Between the eccentric roller of a high-pressure pump and its plunger sits a sliding cup that keeps side load off the plunger.

- Roller: hardened steel, 40 mm in diameter and 12 wide. Its centre swings 2 mm to either side of the plunger's axis.
- Guide: a PTFE-lined bush, 16 mm bore and 15 long. It starts 4 mm beyond the roller's surface at mid-stroke.
- Plunger: a head 12.5 mm across and 2.5 thick, its edges chamfered 0.5 mm, pushed by the cup. A return spring 12 mm in outside diameter bears on the other side of the head, inside the cup.
- A fixed gland stands 22 mm from the roller's surface at mid-stroke.
- Stroke 4 mm, up to 400 strokes a minute, force up to 1.9 kN.
- Greased once, at assembly.
- 80 a year.

The roller meets a flat crown along a line about 11 mm long. At 1.9 kN that gives a contact pressure near 550 MPa, so the crown has to be hard right through. I turn the cup from 100Cr6, harden it to 60 HRC and grind skirt and crown.

The skirt is 15.95 mm across, for the 16 mm bush, and 18 mm long. Between 12 and 15 mm of it stays in the bush over the stroke, which resists the tipping moment when the roller pushes 2 mm off centre. At the end of the stroke the open rim is 2 mm from the gland, so there is little room for a longer skirt.

Inside, a 13 mm bore takes the plunger's head and the spring, and leaves a wall of about 1.5 mm. The floor is 3.5 mm thick. A 0.5 mm radius where floor meets wall keeps the part from cracking there in the quench, which is in oil. It leaves 12 mm of flat floor, and the head's face inside its chamfer is 11.5 mm across. As the radius is no bigger than that chamfer, the head lies flat on the floor even when it touches the wall. A 0.8 mm radius would be kinder in the quench, but it would leave only 11.4 mm, and the head would land on the radius.

The part in build123d (millimetres):

```python
"""Tappet."""

from build123d import *

TAPPET_D, TAPPET_L, TAPPET_FLOOR, TAPPET_BORE, TAPPET_PLAY = 16, 18, 3.5, 13, 0.05
QUENCH_ROOT = 0.5  # no bigger than the chamfer on the plunger's head, which has to lie flat on the floor


def stepped(z, *steps, edge=0.5, bore=False, floor=None):
    """The outline (diameter, z) of steps given as (diameter, end), with a lead-in on each proud corner; a blind bore ends square at its floor."""
    way, outline = -1 if bore else 1, []
    for k, (d, end) in enumerate(steps):
        first, last = (not 0 <= n < len(steps) or way * (d - steps[n][0]) > 2 * edge + 0.2 for n in (k - 1, k + 1))
        outline += [(d - 2 * way * edge, z), (d, z + edge)] if first and z != floor else [(d, z)]
        outline += [(d, end - edge), (d - 2 * way * edge, end)] if last and end != floor else [(d, end)]
        z = end
    return outline


def half(outline):
    """Half the section of a round piece, between its outline and the axis."""
    with BuildSketch(Plane.XZ) as sketch:
        Polygon((0, outline[0][1]), *[(d / 2, z) for d, z in outline], (0, outline[-1][1]), align=None)
    return sketch.sketch


TAPPET = stepped(0, (TAPPET_D - TAPPET_PLAY, TAPPET_L), edge=0.4)

with BuildPart() as tappet:
    revolve(half(TAPPET))
    with Locations((0, 0, TAPPET_L)):
        Hole(TAPPET_BORE / 2, TAPPET_L - TAPPET_FLOOR)
    fillet(edges().filter_by(GeomType.CIRCLE).sort_by_distance((TAPPET_BORE / 2, 0, TAPPET_FLOOR))[0], QUENCH_ROOT)

result = tappet.part
```
